- Stands on a UAV's equipment drawer: rear wall of the payload bay, carrier of a circuit board and of the drawer's connector.
- Datum: drawer floor z 0; payload bay's end y 0, aft positive; middle x 0.
- M3 screws from below at (±25, 5) and (±30, 66.8).
- Board: 72 wide, from y 26 to 100, underside at z 23, M3 holes at x ±31, y 31 and 71.
- Connector: flange on a face at y 78.8, centre z 9, screws 61.1 apart, body 55.1 x 12.8. Springs press the mating half against this face with 88 N.
- Its 4 mm guide pins arrive at x ±39, z 12, reach 12 mm in, and may be 0.5 mm off.
- Payload socket 12 x 5 x 8 at x -20, z 43.
- An airspeed sensor, 24 wide, 10 deep and 14 high, is glued to the wall's rear at x 18.5, z 37 to 51.
- Radios and motor controller, 12 mm high, stand between y 12 and 62; leads rise at the middle.
- Room: 70.9 wide below z 5, then a 52 mm radius about z 31.
- A loose payload pushes aft with 250 N.
- 20 a year.

One printed nylon piece holds wall, board and connector in fixed relation, which the blind connector needs. Separate brackets would add their errors together.

The wall is 4 mm thick and 56 mm high. Above the leads' opening only 38 mm of its height is left, and 250 N spread over the 73 mm between the gussets bends it with 250 x 73 / 8 = 2280 N mm. That makes 2280 / (38 x 4² / 6) = 23 MPa, where printed nylon breaks at about 48; a 2.5 mm wall would bear 58 MPa and break. Two side gussets, 2 mm thick, run from it to the connector's face and take the payload's push to the four screws. They stand at x ±36.5 to 38.5, outside the radios, and begin 6 mm above the floor, where the room widens. Each has a window.

The board sits on four blocks with melted-in M3 inserts, and the floor screws have inserts too. The connector's face is a bar between two thick cheeks, so the springs press on solid material.

Each guide hole opens in a 7 mm funnel. A 4 mm pin that is 0.5 mm off still lands inside it. A 26 mm wide opening at the wall's foot lets the leads up, and a small frame on its rear holds the payload socket. The wall has its thickness aft of y 0, so that the bay keeps its length. This puts the airspeed sensor 1.5 mm further aft than a 2.5 mm wall would, and the harness's designer is asked to lay both radios' leads 1 mm further aft, clear of wall and sensor.

CAD program (CadQuery, mm):

```python
"""Avionics rack. y runs aft from the aircraft's nose and z up from the pod's axis: the payload bay's end is y 543, the drawer's floor z -31."""

import math
import cadquery as cq

SIDES = (1, -1)  # left, right
BOND = 0.15  # glue line against a formed, sintered or laser-cut face
BOND_FIT = 2 * BOND  # on the diameter of a sintered or laser-cut seat
PLAY = 0.5  # across what slides in a sintered or laser-cut slot
PILOT = 1.7  # for 2.2 thread-forming screws
M3_INSERT = 4
NOSE_END = 116
DOCK_Y = 630
DOCK_PITCH, DOCK_BODY = 61.1, 12.8  # between its screws; width of the rear body; D-shell D to IEC 60807
DSUB_FLANGE = 0.8
DSUB_MATED = 6.6
DSUB_BACK = 6.5
DSUB_GAP = DSUB_MATED + 2 * DSUB_FLANGE  # between the faces that carry a mated pair
TRAY_Z = -31
TRAY_W = 80
TRAY_YS = (NOSE_END + 1, DOCK_Y - DSUB_GAP)
DOCK_Z = -22
DOCK_FLOAT = 2
CARRIER = (68, 18)
CARRIER_ARMS = (86, 12)
GUIDE_X = 39
GUIDE_Z = DOCK_Z + (CARRIER[1] - CARRIER_ARMS[1]) / 2
GUIDE_D = 4
GUIDE_OUT = 12
GUIDE_FUNNEL = 7
RAIL = 6
RAIL_WALL = 1.2
RAIL_X = (TRAY_W + PLAY) / 2 + RAIL_WALL
PAYLOAD_BAY, WALL, WALL_TOP, GUSSET_XS, GUSSET_FOOT = (350, 543), 4, 25, (36.5, 38.5), -25  # the payload bay lies about the balance point; its rear wall stops a loose payload
PAYLOAD_SOCKET = (12, 5, 8)
PAYLOAD_SOCKET_AT = (-20, 12)
MAIN_DUCT_W = 26
BOARD_Y = 606
BOARD_Z = -8
BOARD_HOLES = [(x, y) for y in (-32, 8) for x in (-31, 31)]
RADIO_Y = 575


def across(y):
    """The plane across the pod at y, with x and z as its axes; its normal points forward."""
    return cq.Workplane("XZ", origin=(0, y, 0))


POSTS = [(x, BOARD_Y + y) for x, y in BOARD_HOLES]
RACK_SCREWS = [(side * x, y) for x, y in ((25, PAYLOAD_BAY[1] + 5), (30, TRAY_YS[1] - 12)) for side in SIDES]
FOOT_W = 2 * (RAIL_X - RAIL - 1)  # of what stands on the tray between the rails


def bay_wall(y):
    """An end of the payload bay, from y aft; the cooling air passes over it."""
    wall = across(y).center(0, (TRAY_Z + WALL_TOP) / 2).rect(FOOT_W, WALL_TOP - TRAY_Z).extrude(-WALL)
    wide = across(y).center(0, (GUSSET_FOOT + WALL_TOP) / 2).rect(2 * GUSSET_XS[1], WALL_TOP - GUSSET_FOOT).extrude(-WALL)
    return wall.union(wide)


front, rear, floor = PAYLOAD_BAY[1], TRAY_YS[1], BOARD_Z - 8

window = (
    cq.Workplane("YZ", origin=(0, front + 15, -8))
    .rect(16, 22)
    .extrude(GUSSET_XS[1] + 1)
    .edges("|X")
    .fillet(4)
)
gusset = (
    cq.Workplane("YZ", origin=(GUSSET_XS[0], 0, 0))
    .polyline([(front, GUSSET_FOOT), (rear, GUSSET_FOOT), (rear, BOARD_Z), (RADIO_Y + 10, BOARD_Z), (front + WALL, WALL_TOP), (front, WALL_TOP)])
    .close()
    .extrude(GUSSET_XS[1] - GUSSET_XS[0])
    .cut(window)
)
rack = bay_wall(front).union(gusset).union(gusset.mirror("YZ"))

rack = rack.union(across(rear).center(0, DOCK_Z).rect(FOOT_W, 2 * (DOCK_Z - TRAY_Z)).extrude(3))
inside = DOCK_PITCH / 2 - 2.75
for outside, foot in ((FOOT_W / 2, TRAY_Z), (GUSSET_XS[1], GUSSET_FOOT)):
    rack = rack.union(
        across(rear)
        .pushPoints([(side * (outside + inside) / 2, (foot + BOARD_Z) / 2) for side in SIDES])
        .rect(outside - inside, BOARD_Z - foot)
        .extrude(15)
    )

rack = rack.union(
    cq.Workplane("XY", origin=(0, 0, floor))
    .pushPoints([(x + math.copysign(1.5, x), y) for x, y in POSTS])
    .rect(12, 8)
    .extrude(BOARD_Z - floor)
)
tray = cq.Workplane("XY", origin=(0, 0, TRAY_Z)).pushPoints(RACK_SCREWS)
rack = rack.union(tray.circle(4.4).extrude(8))
rack = rack.cut(
    cq.Workplane("XY", origin=(0, 0, TRAY_Z)).pushPoints(RACK_SCREWS).circle(M3_INSERT / 2).extrude(6.5)
)
rack = rack.cut(
    cq.Workplane("XY", origin=(0, 0, BOARD_Z)).pushPoints(POSTS).circle(M3_INSERT / 2).extrude(-6.5)
)

# funnels for the dock's pins
rack = rack.union(
    across(rear)
    .pushPoints([(side * GUIDE_X, GUIDE_Z) for side in SIDES])
    .circle(GUIDE_FUNNEL / 2 + 0.9)
    .extrude(8)
)
rack = (
    rack.copyWorkplane(cq.Workplane("ZX", origin=(0, rear, 0)))
    .pushPoints([(GUIDE_Z, side * GUIDE_X) for side in SIDES])
    .cskHole(GUIDE_D + BOND_FIT, GUIDE_FUNNEL, 60, depth=GUIDE_OUT + 2 * DOCK_FLOAT)
)

rack = rack.cut(
    across(rear)
    .center(0, DOCK_Z)
    .rect(DOCK_PITCH - 5.5, DOCK_BODY + PLAY)
    .extrude(DSUB_BACK + 0.5, both=True)
)
rack = rack.cut(
    across(rear)
    .pushPoints([(side * DOCK_PITCH / 2, DOCK_Z) for side in SIDES])
    .circle(PILOT / 2)
    .extrude(8)
)

rack = rack.union(
    across(front).center(*PAYLOAD_SOCKET_AT).rect(PAYLOAD_SOCKET[0] + 2.7, PAYLOAD_SOCKET[1] + 2.7).extrude(-6)
)
rack = rack.cut(
    across(front).center(*PAYLOAD_SOCKET_AT).rect(PAYLOAD_SOCKET[0] + BOND_FIT, PAYLOAD_SOCKET[1] + BOND_FIT).extrude(-6)
)

# the leads come up here
rack = rack.cut(
    across(front).center(0, TRAY_Z).rect(MAIN_DUCT_W, 36).extrude(-WALL).edges("|Y").fillet(4)
)

result = rack
```
